A one-bolt kit joins busway sections by five flat blades at each end. This part stands on each side of them. Zero: its mounting face, the body's middle, mid-height; the blade tips are at x 142.

- Two M6 studs hold it, at y 35, z ±102.
- The kit presses on a flat outer face at y 53.5, along the bare blades from x 77 to 142. Its insulators fill the space inside.
- The outer blade's face is at y 39, and the kit needs 12 mm clear beside it.
- At x 0 the bars are still a close pack, reaching y 22 on the earth side, y 20 on the other, and z ±76. Silicone is poured round them there.
- The part is fitted after the bars.
- Inner joint covers close over it at z ±120.
- Two of the four get a key welded inside.
- Fitters handle these ends.
- Make 4,000 a year.

The kit fixes the wall: 53.5 − 39 − 12 leaves 2.5 mm for steel. The guard is therefore an angle of 2.5 mm S355, laser-cut with one bend. The kit's insulators back the long leg, so it can stay flat sheet.

The short leg bolts to the studs and meets the opposite guard at the body's middle, with a 0.5 mm gap. Between them they leave a window 48 x 157 mm round the bars. That gives 2 to 4 mm for silicone at the sides and 2.5 mm above and below.

A single U-shaped guard could not be fitted: the blades spread to 78 mm overall and would not pass a 48 mm window. 

The long leg is 142 mm, level with the blade tips, and 240 mm high to meet the joint covers. Its free corners are rounded to 2 mm for the fitters' hands. The fire coating follows once the keys are welded on, but must stay off the joint faces, where the kit leaves no room for it.

CAD program (build123d, mm):

```python
"""Guard."""

from build123d import *

BAR_T = 6
BLADE_PITCH = 18
CORE = CORE_T, CORE_R = 2, 3
GUARD = GUARD_T, GUARD_R = 2.5, 4
TIP_R = 2  # on corners that hands meet
GUARD_L, GUARD_H, GUARD_SEAM = 142, 240, 0.5
GUARD_SPAN = 6 * BLADE_PITCH - BAR_T + 2 * GUARD_T  # six equal gaps; the joint's pressure plates bear outside the guards
WINDOW_W, WINDOW_H = 48, 157
LUG_HOLE_Y = 35
HOLE = 6.6
STUD_Z = 102


def both(size):
    return -size, size


def folded(sheet, *corners):
    """Section of a bent sheet, from the corners of its outside taken anticlockwise."""
    thickness, radius = sheet
    with BuildSketch() as section:
        with BuildLine():
            FilletPolyline(*corners, radius=radius + thickness)
            offset(amount=thickness, side=Side.LEFT)
        make_face()
    return section.sketch


with BuildPart() as guard:
    with BuildSketch():
        add(folded(GUARD, (GUARD_L, GUARD_SPAN / 2), (0, GUARD_SPAN / 2), (0, GUARD_SEAM / 2)))
    extrude(amount=GUARD_H / 2, both=True)
    fillet(guard.edges().filter_by(Axis.Y).group_by(Axis.X)[-1], TIP_R)
    with BuildSketch(Plane.YZ):
        RectangleRounded(WINDOW_W, WINDOW_H, CORE_T)
        with Locations([(LUG_HOLE_Y, z) for z in both(STUD_Z)]):
            Circle(HOLE / 2)
    extrude(amount=GUARD_T, mode=Mode.SUBTRACT)

result = guard.part
```
